Where a drone's tubular leg meets its skid, the two tubes butt end to end and need a joining piece inside.

- Both tubes: 24 mm outside, 1.5 mm wall, aluminium.
- One 4 mm pin crosses each tube within 10° of level, 15 mm from the butt. The joint is bonded as well.
- Worst load: the skid comes down on a stone at mid-length, which bends the joint upward with about 50 N m.
- A rubber foot covers the joint outside, so nothing may stand out from the tubes.
- Wet grass, gravel and hosing.
- Four per craft, 800 a year.

The joint shouldn't be weaker than the tubes it connects. A 24 x 1.5 mm tube has a section modulus of 562 mm³. A spigot 20.7 mm outside with a 14 mm bore has 689 mm³, so 50 N m gives it 73 MPa. The bore takes out metal that does little in bending.

In the 21 mm tube bore, 20.7 mm leaves 0.15 mm all round for adhesive. At 60 mm long it reaches 30 mm into each tube, twice the distance to the pin. The ends are chamfered by 1 mm so that they enter the tube without scraping off the adhesive.

It is a plain ring, turned from 22 mm bar in 6061-T6, the same kind of metal as the tubes, so the wet joint has no steel sleeve to corrode against. The two 4.1 mm pin holes are nearly level, close to the neutral axis of the upward bending, and cost almost no strength.

The model, in CadQuery:

```python
"""Skid spigot."""

import cadquery as cq

LEG_D = 24
LEG_WALL = 1.5
SKID_SPIGOT_L, SPIGOT_FIT, SKID_PIN, SKID_PIN_HOLE = 60, LEG_D - 2 * LEG_WALL - 0.3, 15, 4.1
SIDES = (1, -1)

pin_holes = (
    cq.Workplane("YZ")
    .pushPoints([(0, s * SKID_PIN) for s in SIDES])
    .circle(SKID_PIN_HOLE / 2)
    .extrude(LEG_D, both=True)
)

spigot = (
    cq.Workplane("XY")
    .cylinder(SKID_SPIGOT_L, SPIGOT_FIT / 2)
    .faces("|Z")
    .edges()
    .chamfer(1)
    .faces(">Z")
    .workplane()
    .hole(14)
    .cut(pin_holes)
)

result = spigot
```
